A pool robot's jet head turns half a turn at a time, driven only by swirling water, so every bit of friction counts. We need the piece that guides the head's floor at the bottom and closes the gap under it. A separate bearing above takes the head's weight and lift.

Taking the flat pump deck as zero height:
- a fixed round foot, 74.8 mm across and 3 mm high, stands on the deck;
- the head's floor lies from 2.5 to 5.0 mm, with a bore of 79.6 mm, and can rise 0.5 mm;
- the deck is flat out to 60 mm radius.

The side load is about 1.5 N. The running gap is flushed by pool water with fine dust in it, and nothing may be greased. The piece should need no screws of its own. Yearly need: 30,000.

Unlubricated rubbing in water points to acetal, and a plain moulded ring is enough for 1.5 N.

The sleeve is 79 mm across, which leaves 0.3 mm a side in the floor's bore. That lets fine dust wash through and still keeps the leak small. It stands 6 mm high, 1 mm above the floor, so the head stays guided when it rises by 0.5 mm. The top edge is chamfered to lead the head on.

Inside, the ring slips over the fixed foot with at least 0.1 mm a side. A flange 88 mm across and 2 mm thick reaches under the head's floor, so the head itself keeps the ring down and no screw is needed. The flange stops 0.5 mm short of the floor: it closes the gap without carrying the head, since friction at this radius would cost far more torque than at the upper bearing.

The gate is on the flange's rim, clear of the running face.

CAD program (CadQuery, mm):

```python
"""Slip ring. Guides the head's floor and closes the gap under it; the head's weight and lift go through the upper bearing.
z is up, and the flat pump deck, the brief's zero height, lies at z = 174.5 (CROWN_TOP)."""

import cadquery as cq

CROWN_TOP = 174.5
HEAD_FLOOR_Z, HEAD_SEAM_Z = 177, 179.5
DIFFUSER_R = 37.4
SLIP_R = 39.5
HEAD_LIFT = 0.5

inner, flange = DIFFUSER_R + 0.15, HEAD_FLOOR_Z - HEAD_LIFT
ring = (
    cq.Workplane("XZ")
    .polyline([
        (inner + 0.05, CROWN_TOP),
        (SLIP_R + 4.5, CROWN_TOP),
        (SLIP_R + 4.5, flange),
        (SLIP_R, flange),
        (SLIP_R - 0.04, HEAD_SEAM_Z + 0.5),
        (SLIP_R - 0.5, HEAD_SEAM_Z + 1),
        (inner - 0.05, HEAD_SEAM_Z + 1),
    ])
    .close()
    .revolve(360, (0, 0, 0), (0, 1, 0))
)

result = ring
```
